Between the lower and the upper half of a monitor arm sits a part that swivels on the one and carries the level pivot of the other, which swings 40 degrees up and down. From the pivot's axis: a bush with 25 mm bore, 30 mm long, has its 35 mm flange 51 mm below, and a nylon-tipped screw holds the swivel 84.5 mm below; the pivot pin measures 13.94 mm; a 4 mm link with a 7.2 mm wide guard pushes on a 6 mm dowel 5 mm ahead and 18.5 mm below; and a 10 mm screw head swings on the axis just behind the pin. The upper arm leaves a slot 20.8 mm wide, and ends its swing on a level face 37 mm below the pivot and, when down, with a pad 12 mm above its own axis, 11 to 18 mm ahead. The link pushes with 2.2 kN, the swivel takes 33 N·m, and 100,000 are made a year.

Two cheeks, a collar and a spigot make up the part. It is die-cast in A380, with slides for the slot and for the hollow spigot, and then powder-coated.

The cheeks are 20 mm wide overall. The slot between them is 9.4 mm wide at its floor and opens with the draft to 11.3 mm at the pivot, where the screw head swings. Each cheek is 4.8 mm thick at the dowel, so the link's push gives 2,200 / (2 x 4.8 x 6) = 38 MPa there. Both pin holes are reamed through the two cheeks: 14 mm to run on the pivot pin, 5.98 mm to grip the dowel.

The spigot is turned to 24.96 mm and cored from below for even walls. At its shoulder 33 N·m gives 33,000 / 1,400 = 24 MPa. The groove for the screw's tip lies below the bush, out of the bending.

The collar's top is the upper stop. A nose at the front of the cheeks is the lower one.

CAD program (OpenSCAD, mm):

```openscad
/* Fork. */

$fn = 96;

DRAFT = 1.5;
CORE_DRAFT = 2.5;
DROP = 40;
// h9, as the bushes ask
SPIGOT_D = 25;
SPIGOT_PLAY = 0.04;
SPIGOT_L = 39;
GROOVE_D = 21;
GROOVE_AT = 33.5;
GROOVE_W = 5.5;
LOWER_R = 19;
COLLAR_TOP = -37;
COLLAR_H = 14;
FORK_W = 20;
FORK_GAP = 9.4;
CHEEK_FRONT = 16;
FORK_PIN = [5, -18.5];
CHEEK_R = 12;
CHEEK_REAR = -13;
PIVOT_D = 14;
STOP_TO = 18;
COLLAR_FOOT = COLLAR_TOP - COLLAR_H;
POWER_PIN = 6;
eps = 0.01;

// (radius, distance from the shoulder) of a swivel pin, grooved for its set screw
function spigot_outline() =
    let (
        r = (SPIGOT_D - SPIGOT_PLAY) / 2,
        g0 = GROOVE_AT - GROOVE_W / 2,
        g1 = GROOVE_AT + GROOVE_W / 2
    )
    [
        [r, 0], [r, g0], [GROOVE_D / 2, g0], [GROOVE_D / 2, g1], [r, g1],
        [r, SPIGOT_L - 0.8], [r - 0.8 - eps, SPIGOT_L + eps],
    ];

// A point by its distances along and across the dropped link
function dropped(x, y) = [x * cos(DROP) + y * sin(DROP), y * cos(DROP) - x * sin(DROP)];

// Revolves a (radius, y) profile about the y axis
module turn_y() {
    rotate([-90, 0, 0]) rotate_extrude() children();
}

// Extrudes a symmetric (z, y) profile along x, half the length each way
module along_x(length) {
    rotate([0, 90, 0]) linear_extrude(length, center = true) children();
}

// The slot between the cheeks. Its floor falls at the front, under the link
module fork_gap(reach = LOWER_R + 4) {
    top = 3 * CHEEK_R;
    bottom = 2 * COLLAR_TOP - top;
    flare = (top - COLLAR_TOP) * tan(DRAFT);
    narrow = FORK_GAP / 2 - flare;
    wide = FORK_GAP / 2 + flare;
    intersection() {
        linear_extrude(2 * FORK_W, center = true)
            polygon([
                [-reach, top], [-reach, COLLAR_TOP], [13, COLLAR_TOP],
                [LOWER_R + 0.5, COLLAR_TOP - 5.5], [reach, COLLAR_TOP - 5.5], [reach, top],
            ]);
        along_x(2 * reach)
            polygon([[narrow, bottom], [wide, top], [-wide, top], [-narrow, bottom]]);
    }
}

// collar and spigot, cored from below
module collar() {
    r = SPIGOT_D / 2;
    tip = COLLAR_FOOT - SPIGOT_L;
    roof = COLLAR_FOOT + 6;
    top = COLLAR_TOP + 0.2;
    fall = (LOWER_R + 1) * tan(CORE_DRAFT);
    intersection() {
        turn_y()
            polygon(concat(
                [
                    [0, top], [0, roof + 2], [6.5, roof + 2], [7.5, tip],
                    [r + 0.3, tip], [r + 1, roof],
                    [LOWER_R - 3.5, roof], [LOWER_R - 3, COLLAR_FOOT - 0.4],
                    [LOWER_R, COLLAR_FOOT - 0.4],
                ],
                [for (a = [0:5:90]) [LOWER_R - 1.5 + 1.5 * cos(a), top - 1.5 + 1.5 * sin(a)]]
            ));
        // the top falls to both sides
        along_x(4 * LOWER_R)
            polygon([
                [-LOWER_R - 1, tip - 5], [LOWER_R + 1, tip - 5],
                [LOWER_R + 1, COLLAR_TOP - fall], [0, COLLAR_TOP], [-LOWER_R - 1, COLLAR_TOP - fall],
            ]);
    }
}

// Crown, rear and foot of the cheeks, running on past the front
module cheek_blank() {
    polygon(concat(
        [for (a = [90 - DROP:2.5:175]) CHEEK_R * [cos(a), sin(a)]],
        [
            [CHEEK_REAR, COLLAR_TOP - 1], [2 * CHEEK_FRONT, COLLAR_TOP - 1],
            dropped(STOP_TO + 6, CHEEK_R),
        ]
    ));
}

// The space in front of the cheeks
module cheek_relief() {
    polygon([
        [CHEEK_FRONT, COLLAR_TOP - 5], [CHEEK_FRONT, -CHEEK_R],
        dropped(STOP_TO, CHEEK_R - 4), dropped(STOP_TO, 2 * CHEEK_R),  // the bottom stop
        [3 * CHEEK_FRONT, 0], [3 * CHEEK_FRONT, COLLAR_TOP - 5],
    ]);
}

module cheeks() {
    half = FORK_W / 2;
    beyond = half + 1;
    difference() {
        hull() {
            linear_extrude(eps, center = true) cheek_blank();
            linear_extrude(2 * half, center = true)
                offset(delta = -half * tan(DRAFT)) cheek_blank();
        }
        for (side = [0, 1])
            mirror([0, 0, side])
                hull() {
                    linear_extrude(eps, center = true) cheek_relief();
                    translate([0, 0, beyond])
                        linear_extrude(eps, center = true)
                            offset(r = beyond * tan(DRAFT)) cheek_relief();
                }
    }
}

module fork_casting() {
    difference() {
        union() {
            collar();
            cheeks();
        }
        fork_gap();
    }
}

module turned() {
    turn_y()
        polygon([
            for (p = concat(
                spigot_outline(),
                [[LOWER_R + 1, SPIGOT_L + eps], [LOWER_R + 1, 0]]
            )) [p[0], COLLAR_FOOT - p[1]]
        ]);
}

module pivot() {
    cylinder(h = 2 * FORK_W, d = PIVOT_D, center = true);
}

module pin() {
    translate(FORK_PIN)
        cylinder(h = 2 * FORK_W, r = POWER_PIN / 2 - 0.01, center = true);  // reamed 0.02 under the pin
}

difference() {
    fork_casting();
    turned();
    pivot();
    pin();
}
```
